A laboratory manipulator on a central column stands free on a bench that can't be drilled. This part is its footing.
- On top, centred: the column's foot, a flange of 148 mm diameter with eight M8 screws on a 128 mm circle. The screws reach 14 mm below the flange.
- Mass standing on it: about 95 kg.
- Worst load: a hand pushes sideways with 200 N, 884 mm above the bench. The machine must not tip.
- The lower joints reach out to 410 mm from the centre when a leg leans; people will lean on them.
- Bench space: 850 x 850 mm.
- Dry room. Hands touch the edges.
- One a year.

The push gives 200 x 0.884 = 177 N m. On its 148 mm foot alone the stand resists with only 95 x 9.81 x 0.074 = 69 N m, so the footing has to add width. With its edge 370 mm out, the 95 kg alone resist with 95 x 9.81 x 0.37 = 345 N m; weight in the footing adds to that. Steel plate gives both cheaply. At 740 mm square and 15 mm thick it weighs 64 kg, and the whole resists with 159 x 9.81 x 0.37 = 577 N m. Its edge lies at least 370 mm out, so a person leaning on the outermost joint has a lever of 40 mm at most.

The 15 mm also hold the foot's screws: eight M8 threads go right through, and the screws use 14 mm of them without touching the bench. The outline is laser-cut with 5 mm corner radii, then the holes are drilled and tapped. Both faces get a 0.5 mm chamfer all round for the hands, and black paint keeps off rust.

CAD program (CadQuery, mm):

```python
"""Table top."""

import cadquery as cq

EDGE = 0.5  # chamfer round both faces
TABLE_W, TABLE_R = 740, 5
TABLE_T = 15
FOOT_BOLT_R = 64

result = (
    cq.Workplane("XY")
    .box(TABLE_W, TABLE_W, TABLE_T, centered=(True, True, False))
    .edges("|Z")
    .fillet(TABLE_R)
    .faces("|Z")
    .edges()
    .chamfer(EDGE)
    .faces(">Z")
    .workplane(origin=(0, 0, TABLE_T))
    .polarArray(FOOT_BOLT_R, 0, 360, 8)
    .hole(8)
)
```
